Each of a pallet truck's two castors bolts up under the chassis floor, a 10 mm plate, but its mounting face must stand level with the plate's upper face to give the wheel room for its travel. The castor comes with a top plate of 82 x 98 x 10 mm and four M10 threads on 60 x 76 mm; the floor has a window of 85 x 101 mm for it. Screws go in from above, M10 x 20. The castor is rated for 600 kg and pushes upward with that much if it strikes a bump. Two per truck, 400 a year.

A window in the floor needs a lid that the castor can bolt against from below. I lay a flat plate over it, 108 x 124 x 10 mm, laser-cut from S355, which overlaps the window by 11.5 mm on every side. Its underside is then the castor's mounting face, level with the top of the floor.

The castor pushes the pad up and away from the floor, so the weld carries all of the load and runs right round. The outline, with corners of 10 mm radius, is about 447 mm long. A throat of only 3 mm would see 5,900/(447 × 3) = 4.4 MPa.

Four 11 mm holes on 60 x 76 mm pass the M10 screws. With a pad of 10 mm, a 20 mm screw fills the whole 10 mm thread in the castor's plate and does not stand out beneath it.

The part in CadQuery (millimetres):

```python
"""Castor pad."""

import cadquery as cq

CLEAR = {3: 3.4, 4: 4.5, 5: 5.5, 6: 6.6, 8: 9, 10: 11, 12: 13.5, 16: 17.5}  # ISO 273, medium
PLATE = 10
CASTOR_PITCH = (60, 76)
CASTOR_PLATE = (82, 98)


def make_castor_pad():
    """Welded over a window of the floor plate, which gives the castor room for its travel."""
    return (
        cq.Workplane("XY")
        .rect(CASTOR_PLATE[0] + 26, CASTOR_PLATE[1] + 26)
        .extrude(PLATE)
        .edges("|Z")
        .fillet(10)
        .pushPoints([(u * CASTOR_PITCH[0] / 2, v * CASTOR_PITCH[1] / 2) for u in (-1, 1) for v in (-1, 1)])
        .circle(CLEAR[10] / 2)
        .cutThruAll()
    ) if False else (
        cq.Workplane("XY")
        .sketch()
        .rect(CASTOR_PLATE[0] + 26, CASTOR_PLATE[1] + 26)
        .vertices()
        .fillet(10)
        .reset()
        .rarray(*CASTOR_PITCH, 2, 2)
        .circle(CLEAR[10] / 2, mode="s")
        .finalize()
        .extrude(PLATE)
    )


result = make_castor_pad()
```
